- Bridges the space between a coolant tray and the band round it, on a wire saw with a lifting hood.
- Datum: floor, machine middle, front of the splash wall (front is minus y).
- Outer band: inner faces at x = ±618 and y = -998, inner corner radius 58, top at z = 912.
- Tray walls: 2 mm thick, outer faces at x = ±556 and y = -966, top at z = 910.
- Hood: sides at x = ±545, front at y = -955, front corners cut off by 55 mm. It dips 22 mm below the band's top when shut, and its rubber safety edge stands 2.5 mm proud of it.
- The hood must pass freely, yet little spray may escape beside it.
- All joints must be watertight.
- One a machine, 40 a year.

The ledge is a flat U, laser cut from 2 mm stainless sheet. It needs no bend, because band and tray walls stiffen it along both edges once it is welded to them. It lies on the tray walls, level with the band's top.

The outer edge fits the band. The inner edge follows the hood's outline, bevels included, 6 mm outside its wall. The rubber safety edge takes 2.5 mm of that, so 3.5 mm is left for running clearance. A wider gap would let more spray out.

The inner edge also reaches 3 mm past the inside of the tray walls. This small lip turns back water that climbs them.

That makes the ledge 67 mm wide at the sides and 37 mm at the front. Its two ends butt against the splash wall and have to be sealed there too.

The model, in CadQuery:

```python
"""Rim ledge. Its top lies at z = 0, which is 912 above the floor; x and y are the machine's."""

import math
import cadquery as cq

SKIN = 2
HALF_W = 620
RIM_Y = -1000
RIM_R = 60
HOOD_X, HOOD_Y, HOOD_BEVEL = 545, -955, 55
FRAME_X = HALF_W - SKIN
OUT = 6


def hood_line(out, back):
    """The hood's plan, so far outside its wall."""
    x, y, bevel = HOOD_X + out, HOOD_Y - out, HOOD_BEVEL + out * (1 - math.tan(math.radians(22.5)))
    left = [(-x, back), (-x, y + bevel), (bevel - x, y)]
    return left + [(-u, v) for u, v in reversed(left)]


hood = (
    cq.Workplane("XY", origin=(0, 0, -SKIN))
    .polyline(hood_line(OUT, 0))
    .close()
    .extrude(SKIN)
    .edges("|Z and (not >Y)")
    .fillet(8 + OUT)
)

ledge = (
    cq.Workplane("XY", origin=(0, RIM_Y + SKIN, -SKIN))
    .box(2 * FRAME_X, -(RIM_Y + SKIN), SKIN, centered=(True, False, False))
    .edges("|Z and <Y")
    .fillet(RIM_R - SKIN)
    .cut(hood)
)

result = ledge
```
